Two cross members, front and rear, carry a wafer prober under the worktop of its bench. One design should serve both places.

Each spans the 1030 mm between two 50 mm square steel side rails of a welded frame, with its top level with theirs. The 15 mm worktop lies on it. Measure x from mid-span to the right. Over the centreline stand two prober feet, at x −438 and 162, each held through the worktop by an M8 cap screw (head 13 mm) from below. M4 cap screws (head 7 mm) hold the worktop at x ±470.

Under the rear member hang cable saddles with M3 screws: at x −190 and −30, 12 mm ahead of the centreline, and at −110, 40 and 190, 12 mm behind it. An earth stud sits on its rear face at x −90. Rack equipment begins 51 mm below the worktop.

The prober weighs an estimated 155 kg, so each member takes 760 N. We need 200 a year.

A beam of 1030 mm has to carry 760 N in a height of 51 mm, and let screws reach the worktop from below. I take the frame's own kind of section, square tube 50 × 3 mm in S235, sawn to length, drilled, welded between the side rails and coated with them.

Even with the whole load at mid-span, the drilled section of about 6000 mm³ sees 760 × 1030 / 4 / 6000 = 33 MPa.

A screw through the full height of the tube would squeeze its walls together. So each head goes inside and bears on the upper wall. That wall has clearance holes of 9 mm for M8 and 4.5 mm for M4. The lower wall has holes of 16 and 10 mm on the same axes, which pass the 13 and 7 mm heads with 1.5 mm to spare all round.

Five M3 threads in the lower wall hold the cable saddles in two lanes, 24 mm apart. The front member has them too, unused, so that one piece fits both places.

The model, in FreeCAD:

```python
"""Bearer. Carries the worktop under the prober's mounts"""

import FreeCAD as App
import Part
from FreeCAD import Vector

UP = Vector(0, 0, 1)
DOWN = Vector(0, 0, -1)


def grid(xs, ys, zs=(0,)):
    return [Vector(x, y, z) for x in xs for y in ys for z in zs]


def span(size, middle=0):
    return (middle - size / 2, middle + size / 2)


CLEAR = {4: 4.5, 8: 9}
CAP_HEAD = {4: 7, 8: 13}
TUBE = 50
TUBE_WALL = 3
TUBE_R = 4.5
BAY_W = 490
BENCH_W = 2 * BAY_W + 3 * TUBE
BOX_X = -138
MOUNT_XS = span(600)
TOP_SCREW_XS = span(940)
BEARER_TIES = {
    **{f"power {k + 1}": Vector(x, -12, 0) for k, x in enumerate((-190, -30))},
    **{f"signals {k + 1}": Vector(x, 12, 0) for k, x in enumerate((-110, 40, 190))},
}


def holes(d, points, way, depth):
    return [Part.makeCylinder(d / 2, depth, p, way) for p in points]


def tie_holes(ties, way, depth, at=Vector(0, 0, 0), d=3):
    return holes(d, [at + point for point in ties.values()], way, depth)


def rounded_bar(length, width, radius):
    """A square bar along x, centred on the origin, with its long edges rounded."""
    bar = Part.makeBox(length, width, width, Vector(-length / 2, -width / 2, -width / 2))
    long_edges = [e for e in bar.Edges if e.BoundBox.XLength > length / 2]
    return bar.makeFillet(radius, long_edges)


def square_tube(length):
    outer = rounded_bar(length, TUBE, TUBE_R)
    inner = rounded_bar(length, TUBE - 2 * TUBE_WALL, TUBE_R - TUBE_WALL)
    return outer.cut(inner)


bearer = square_tube(BENCH_W - 2 * TUBE)
cuts = []
for d, xs in ((8, [BOX_X + x for x in MOUNT_XS]), (4, TOP_SCREW_XS)):
    cuts += holes(CLEAR[d], grid(xs, [0]), UP, TUBE / 2)
    cuts += holes(CAP_HEAD[d] + 3, grid(xs, [0]), DOWN, TUBE / 2)  # the screw's head passes the lower wall
cuts += tie_holes(BEARER_TIES, UP, TUBE_WALL, Vector(0, 0, -TUBE / 2))

result = bearer.cut(cuts)
Part.show(result)
```
